- The case of a thrust joint: it moves with a still piston rod, while a push rod turns in it at 300 rpm.
- Datum: its joint face with a screwed cap. The cap's M42 × 1.5 spigot enters 12 mm.
- Two bearings lie against the spigot, side by side: 35 mm outside, 11 mm wide each.
- The rods may be 0.4 mm out of line. The outer rings must follow that, yet be centred at rest and not creep round. End play about 0.1 mm.
- A 15 mm collar turns through the front end; only the outer rings may be touched, outside 27.5 mm diameter.
- Pull: 739 N.
- Tightened with a pin spanner, 3 mm pins at 43 mm centres.
- Room: 64 mm diameter between struts. 500 a year.

Floating the bearings is the main point. The bore is 35.8 mm, so the 35 mm rings can move 0.4 mm a side. Two grooves hold O-rings of 2 mm cord, one over each bearing. Their root is 38.5 mm, which squeezes the cord by 0.25 mm: enough to centre the ring and hold it from creeping.

The front lip starts 34.1 mm from the joint face. Spigot and bearings take up 34 mm, which leaves the 0.1 mm of play. The lip is recessed 0.6 mm inside 29 mm diameter, to miss the seals and inner ring. Its 17 mm bore clears the collar by 1 mm a side.

I turn it from 7075 bar, 50 mm across and 37 mm long. This leaves 4 mm of wall round the M42 thread, and the outside stays well clear of the struts. Two 3.2 mm holes in the front face take the spanner.

CAD program (FreeCAD, mm):

```python
"""Swivel body."""

import FreeCAD as App
import Part
from FreeCAD import Vector

EDGE = 0.5  # broken edges and lead-ins
LEAD_IN = 0.3  # at the outer edge of the joint face
RELIEF = 3  # width of a thread's relief groove
SWIVEL_D = 50
CAP_THREAD, CAP_SPIGOT_L = 42, 12
CAP_ROOM_D = 29
SWIVEL_BEARING = (10, 17.5, 35, 11)  # 6300: bore, inner ring, outside, width; one alone bears 850 N along its axis
SWIVEL_FLOAT, SWIVEL_END_PLAY = 0.4, 0.1  # the outer rings float so far a side and endwise: only thrust passes from rod to rod
SWIVEL_BORE = SWIVEL_BEARING[2] + 2 * SWIVEL_FLOAT
O_RING_ROOT_D = 38.5
O_RING_GROOVE_W = 2.6
O_RING_PITCH = 7
SWIVEL_BODY_L, SWIVEL_LIP_BORE, SWIVEL_LIP_RECESS = 37, 17, 0.6
SPANNER_PITCH, SPANNER_HOLE_D, SPANNER_HOLE_L = 43, 3.2, 5  # for a pin spanner, in the front face


def broken(corners):
    """An outline of (diameter, z) corners, in which a third number chamfers that corner."""
    points = []
    for k, (d, z, *size) in enumerate(corners):
        if not size:
            points.append((d, z))
            continue
        for other in (corners[k - 1], corners[k + 1]):
            way = Vector((other[0] - d) / 2, other[1] - z, 0)
            way.normalize()
            way = way * size[0]
            points.append((d + 2 * way.x, z + way.y))
    return points


def half_section(outside, inside):
    """Half the section of a turned piece. Both outlines are (diameter, z) corners from the rear face to the front face."""
    corners = [*outside, *inside[::-1]]
    points = broken([corners[-1][:2], *corners, corners[0][:2]])[1:-1]
    outline = [Vector(d / 2, 0, z) for d, z in points]
    return Part.Face(Part.makePolygon(outline + outline[:1]))


def groove(mouth, root, start, width):
    """The section of a groove from the diameter mouth to the diameter root."""
    return half_section([(max(mouth, root), start), (max(mouth, root), start + width)], [(min(mouth, root), start), (min(mouth, root), start + width)])


SWIVEL_LIP_AT = CAP_SPIGOT_L + 2 * SWIVEL_BEARING[3] + SWIVEL_END_PLAY
SWIVEL_RELIEF = (CAP_THREAD + 0.5, CAP_SPIGOT_L, RELIEF)
O_RINGS_AT = [CAP_SPIGOT_L + SWIVEL_BEARING[3] + side * O_RING_PITCH / 2 for side in (-1, 1)]
O_RING_GROOVES = [(O_RING_ROOT_D, z - O_RING_GROOVE_W / 2, O_RING_GROOVE_W) for z in O_RINGS_AT]
SWIVEL_OUTSIDE = [(SWIVEL_D, 0, LEAD_IN), (SWIVEL_D, SWIVEL_BODY_L, EDGE)]
SWIVEL_INSIDE = [(CAP_THREAD, 0, EDGE), (CAP_THREAD, CAP_SPIGOT_L + RELIEF), (SWIVEL_BORE, CAP_SPIGOT_L + RELIEF, EDGE), (SWIVEL_BORE, SWIVEL_LIP_AT),
                 (CAP_ROOM_D, SWIVEL_LIP_AT), (CAP_ROOM_D, SWIVEL_LIP_AT + SWIVEL_LIP_RECESS), (SWIVEL_LIP_BORE, SWIVEL_LIP_AT + SWIVEL_LIP_RECESS), (SWIVEL_LIP_BORE, SWIVEL_BODY_L, EDGE)]

body = half_section(SWIVEL_OUTSIDE, SWIVEL_INSIDE).revolve(Vector(0, 0, 0), Vector(0, 0, 1), 360)
for recess in (SWIVEL_RELIEF, *O_RING_GROOVES):
    body = body.cut(groove(SWIVEL_BORE, *recess).revolve(Vector(0, 0, 0), Vector(0, 0, 1), 360))
for side in (-1, 1):
    body = body.cut(Part.makeCylinder(SPANNER_HOLE_D / 2, SPANNER_HOLE_L, Vector(side * SPANNER_PITCH / 2, 0, SWIVEL_BODY_L - SPANNER_HOLE_L)))

result = body.removeSplitter()
Part.show(result)
```
